This bracket carries the swinging arm of a hand sheet-metal shear; 300 a year, with a foundry next door. Origin: pivot axis and cutting plane; x along the cut, y rearward, z up.

- Table's rear wall, y = -8: M16 threads at x -92/52, z -135/-178; 12 mm dowels at x -108/68, z -156.5.
- Fixed 40 mm shaft. The arm's bush flange bears at y = 58; an 80 mm disc spring pulls with 10 kN at y = 125. Grease must reach the shaft at y = 108.
- Clamp bridge on top, z = 83, x -41 to 69: M16 bolts at x -16/44, 10 mm dowel at x 14, all y = 74. It lifts with 1,300 N at x = 631.
- 12 mm lock pin at x 65, z -6; parked at z -88.
- 40 mm bumper, M8 stud, at (-56, 21, -61), tilted 24 degrees.

Side thrust: 280 Nm. Sheets and offcuts pass from x = 93.

Foot, upright, shaft boss and bumper ramp point in different directions, so one grey iron sand casting replaces a weldment with many fits. It has 1.2 degrees of draft and 3 mm of stock on machined faces. The foot and the thrust face both look forward, so they can be milled and the bore cut in one set-up, which keeps the arm square to the table.

The side thrust tries to bend the upright, which is 32 mm thick behind the thrust face. The boss therefore runs down to z = -100 as a buttress. It is 93 mm wide at the back, enough to leave a rim round the 80.5 mm recess that centres the disc spring.

The clamp's lift turns the foot with 1,300 x 651 = 846 Nm. If the two dowels, 176 mm apart, took all the load, the nearer would carry 1,300 x 739 / 176 = 5.5 kN, or 48 MPa in shear.

Everything ends at x = 83, so a full sheet passes with 10 mm to spare and its offcut can drop.

The model, in build123d:

```python
"""Pivot housing."""

import math
from build123d import *

DRAFT = 1.2  # on all castings
STOCK = 3  # on cast faces that are machined
BACK = -8
SHAFT_D = 40
HOUSING_FACE, HOUSING_BACK = 58, 90
HOUSING_END = 83  # 10 short of a full sheet, so that it passes and its offcut drops
BOSS_BACK, BOSS_W, BOSS_FOOT = 127.5, 96, -100  # the boss runs down as a buttress against the blades' side thrust
HOUSING_PARTING = HOUSING_FACE - STOCK
SHELF, FACED_FROM = -58.7, -42
HOUSING_SCREWS, HOUSING_SEAT = [(x, z) for x in (-92, 52) for z in (-135, -178)], 30
HOUSING_DOWELS = [(-108, -156.5), (68, -156.5)]
NIPPLE_Y = 108
NIPPLE_Z = 47
DISC_SEAT = 125
DISC_RECESS = 80.5
LOCK_PIN, PIN_PARKED, PIN_PAD = (65, -6), (65, -88), 94.8  # a 12 mm pin locks the arm open or shut, and is kept in the lower hole
BRIDGE_X = (-41, 69)
BRIDGE_Z = 81
BRIDGE_BOLTS = [(-16, 74), (44, 74), (14, -39.5)]
BRIDGE_STEP, BRIDGE_DOWELS = 2, [(14, 74), (-12, -39.5), (56, -39.5)]  # a shoulder and ISO 8734 10 m6 dowels keep the hold-down parallel to the cut
HOUSING_TOP = BRIDGE_Z + BRIDGE_STEP
DOWEL_HOLE, DOWEL_TIGHT = 18, 0.03  # the hole that keeps a dowel is reamed under size
ARM_MID = 21
TAIL_SOLE = -18
SWING = (-9.2, 24)
BUMPER_X = -76
BUMPER_H = 15
BUMPER_STUD = 20
LOW = (Align.CENTER, Align.CENTER, Align.MIN)
PITCH = {6: 1, 8: 1.25, 10: 1.5, 12: 1.75, 16: 2}


def polar(centre, radius, angle):
    return centre[0] + radius * math.cos(math.radians(angle)), centre[1] + radius * math.sin(math.radians(angle))


def side(y):
    """The plane at y, drawn on in x and z; it faces the front."""
    return Plane.XZ.offset(-y)


def facing(at, way):
    return Location(Plane(origin=at, z_dir=way))


def rounded(corners):
    """A face through corners (u, v) or (u, v, radius)."""
    with BuildSketch() as sketch:
        with BuildLine():
            Polyline([c[:2] for c in corners], close=True)
        make_face()
        for c in corners:
            if len(c) > 2:
                fillet(sketch.vertices().sort_by_distance((*c[:2], 0))[0], c[2])
    face = sketch.face()
    return face if face.normal_at().Z > 0 else -face


def mirrored(half):
    return half + [(-c[0], *c[1:]) for c in reversed(half)]


def drafted(plane, face, depth, radius=0):
    """A boss or pocket that narrows away from the plane, with its far edges rounded."""
    with BuildPart() as part:
        extrude(plane * face, abs(depth), dir=plane.z_dir * math.copysign(1, depth), taper=DRAFT)
        if radius:
            fillet(part.faces().sort_by(Axis(plane.origin, plane.z_dir * depth))[-1].edges(), radius)
    return part.part


def block(x, y, z):
    return Solid.make_box(x[1] - x[0], y[1] - y[0], z[1] - z[0], Plane((x[0], y[0], z[0])))


def tapped(d, depth, drilled=None, pitch=None):
    """A tapped hole down from z = 0, with the tap drill's hole and point under it."""
    core, drilled = round(d - (pitch or PITCH[d]), 1) / 2, drilled or depth + 4
    with BuildPart() as hole:
        with BuildSketch(Plane.XZ):
            add(rounded([(0, 1), (d / 2, 1), (d / 2, -depth), (core, -depth), (core, -drilled), (0, -drilled - 0.6 * core)]))
        revolve()
    return hole.part


def dowel_hole():
    """Reamed for one half of a 10 x 30 dowel, down from z = 0."""
    return Solid.make_cylinder((10 - DOWEL_TIGHT) / 2, DOWEL_HOLE, Plane.XY.offset(-DOWEL_HOLE))


BUMPER_AT = Vector(BUMPER_X, ARM_MID, TAIL_SOLE - BUMPER_H).rotate(Axis.Y, -SWING[1])
BUMPER_WAY = Vector(0, 0, 1).rotate(Axis.X, DRAFT).rotate(Axis.Y, -SWING[1])


def housing_casting():
    parting, top = side(HOUSING_PARTING), HOUSING_TOP + STOCK
    seat = polar((BUMPER_AT.X, BUMPER_AT.Z), (HOUSING_PARTING - ARM_MID) * math.tan(math.radians(DRAFT)), 90 + SWING[1])
    ramp = [(*polar(seat, s, SWING[1]), 3) for s in (24, -26)]  # for the bumper
    foot = [(-124, -200, 6), (HOUSING_END, -200, 6), (HOUSING_END, -105, 6), (10, -105, 10), *ramp, (-90, SHELF, 6), (-124, SHELF, 6)]
    upright = [(-132, -112, 6), (HOUSING_END, -112, 6), (HOUSING_END, 8, 20), (BRIDGE_X[1], 28, 20), (BRIDGE_X[1], top), (BRIDGE_X[0], top), (BRIDGE_X[0], 12, 20), (-132, -57, 6)]
    with BuildPart() as casting:
        add(drafted(parting, rounded(foot), HOUSING_PARTING - BACK + STOCK))
        add(drafted(parting, rounded(upright), HOUSING_PARTING - HOUSING_BACK, 3))
        boss = mirrored([(BOSS_W / 2, BOSS_FOOT, 15), (BOSS_W / 2, BOSS_W / 2, 41)])
        add(drafted(parting, rounded(boss), HOUSING_PARTING - BOSS_BACK - STOCK))
        add(drafted(side(HOUSING_BACK), Pos(*PIN_PARKED) * Face(Wire.make_circle(12)), HOUSING_BACK - PIN_PAD))
    return casting.part


with BuildPart() as housing:
    add(housing_casting())
    add(block((-150, 150), (BACK, BOSS_BACK), (-250, HOUSING_TOP)), mode=Mode.INTERSECT)
    add(block((-150, 150), (0, HOUSING_FACE), (FACED_FROM, 100)), mode=Mode.SUBTRACT)
    Cylinder(SHAFT_D / 2, 300, rotation=(90, 0, 0), mode=Mode.SUBTRACT)
    with Locations([facing((x, HOUSING_PARTING, z), (0, 1, 0)) for x, z in HOUSING_SCREWS]):
        CounterBoreHole(17.5 / 2, 25 / 2, HOUSING_PARTING - HOUSING_SEAT)
    with Locations(facing((0, DISC_SEAT, 0), (0, 1, 0))):
        Cylinder(DISC_RECESS / 2, 10, align=LOW, mode=Mode.SUBTRACT)
    for d, places in ((12, HOUSING_DOWELS), (12.2, (LOCK_PIN, PIN_PARKED))):
        with Locations([(x, 0, z) for x, z in places]):
            Cylinder(d / 2, 300, rotation=(90, 0, 0), mode=Mode.SUBTRACT)
    with Locations([(x, y, HOUSING_TOP) for x, y in BRIDGE_BOLTS[:2]]):
        add(tapped(16, 32, 37), mode=Mode.SUBTRACT)
    with Locations((*BRIDGE_DOWELS[0], HOUSING_TOP)):
        add(dowel_hole(), mode=Mode.SUBTRACT)
    with Locations((0, NIPPLE_Y, NIPPLE_Z)):
        add(tapped(8, 10, 30, 1), mode=Mode.SUBTRACT)
    with Locations(facing(BUMPER_AT, BUMPER_WAY)):
        add(tapped(8, BUMPER_STUD + 3), mode=Mode.SUBTRACT)

result = housing.part
```
